- Raises and lowers the 100 g ring weight with which a balance calibrates itself. Datum: its pivot, a 4 mm pin; y toward the weight, z up.
- It swings between two cheeks 28 mm apart.
- Cam: 18 mm across, 1 mm off-centre, on a shaft at y 31, z −5.5; it lifts from below. Its motor's two screw heads, 3.2 mm across, stand 1.3 mm in from one cheek at y 26.5 and 35.5, z −5.5; the arm above must clear them.
- Weight: axis at y 68. Parked, its underside is at z 3, with a conical recess 35 mm wide at the top, 38 at the mouth and 2.5 deep. The lifter must centre it there.
- Lowered, it rests 2 mm deeper on a cup 20 mm across, and the lifter must be at least 1 mm clear.
- Below lies a hanger, top at z −4, from y 60 to 79; never touch it.
- Load: 5 N, with a spring holding the weight down.
- No debris on the weight. 20,000 yearly.

The weight has to be held on both sides of the cup, so the lifter is a fork: two arms, 27.6 mm apart outside, joined by a web on which the cam acts. One strip of 1 mm sheet, pierced and bent twice, gives all of it. Bare 304 has no coating that could rub off onto the weight.

Each arm ends in a tip 2.5 mm high with sloping ends. The four corners of the two tips fill the weight's conical recess with 0.15 mm of play, so the weight is centred as it is picked up.

The cam drops 2 mm at 31 mm from the pivot. At the near end of the tips, about 57 mm out, that makes 3.7 mm: 2 mm to set the weight down and 1.7 mm clear. Where the arms pass under the weight's outer edge, about 1.4 mm is left.

The arms are 5.5 mm deep just in front of the hanger and then step up over it. Fully lowered, they still pass about 0.8 mm above it. Over the motor's screw heads their underside is raised to z −1, 2.9 mm above the heads; at the farther head the arm drops 2.3 mm, so about 0.6 mm is left.

CAD program (build123d, mm):

```python
"""Lifter, drawn in the balance's coordinates: its pivot, the brief's datum, lies at y = -33, z = 65."""

from math import sqrt
from build123d import *

SIDES = (-1, 1)
POST_YS = (-46, 116)
PAN_Y = sum(POST_YS) / 2
CUP_Z = 68.5
WEIGHT_LIFT = 2
RECESS_RS, RECESS_H = (17.5, 19), 2.5  # the lifter's tips fill this conical recess under the weight, and so centre and lock it
WEIGHT_Z = CUP_Z + WEIGHT_LIFT
SHEET, LIFTER_W, LIFTER_WEB, LIFTER_PIVOT = 1, 27.6, (-22, 5), (-33, 65)
TIP_TOP, TIP_FOOT = [sqrt((r - 0.15) ** 2 - (LIFTER_W / 2) ** 2) for r in RECESS_RS]
LIFTER_ARM = [(LIFTER_WEB[0], 68), (-28, 69), (-38, 69), (-38, 61), (-27, 61), (-20, 64), (4.5, 64), (8, 62), (20, 62), (26.5, 65.7), (PAN_Y + TIP_FOOT, 67),
              (PAN_Y + TIP_FOOT, WEIGHT_Z - RECESS_H), (PAN_Y + TIP_TOP, WEIGHT_Z), (PAN_Y - TIP_TOP, WEIGHT_Z), (PAN_Y - TIP_FOOT, WEIGHT_Z - RECESS_H),
              (21, 67.5), (11, 67.5), (8, 68), (LIFTER_WEB[1], 68)]
PIN_D = 4


def bent(path, t, r):
    """The section of a sheet whose middle follows path, with inner radius r at each bend."""
    with BuildSketch() as section:
        with BuildLine():
            FilletPolyline(*path, radius=r + t / 2)
        trace(line_width=t)
    return section.sketch


x, top = (LIFTER_W - SHEET) / 2, WEIGHT_Z - SHEET / 2
with BuildPart() as lifter:
    with BuildSketch(Plane.XZ.offset(-LIFTER_WEB[1])):
        add(bent([(-x, 66), (-x, top), (x, top), (x, 66)], SHEET, SHEET))
    extrude(amount=LIFTER_WEB[1] - LIFTER_WEB[0])
    with BuildSketch(*[Plane.YZ.offset(s * x - SHEET / 2) for s in SIDES]):
        Polygon(*LIFTER_ARM, align=None)
        with Locations(LIFTER_PIVOT):
            Circle(PIN_D / 2 + 0.1, mode=Mode.SUBTRACT)
    extrude(amount=SHEET)

result = lifter.part
```
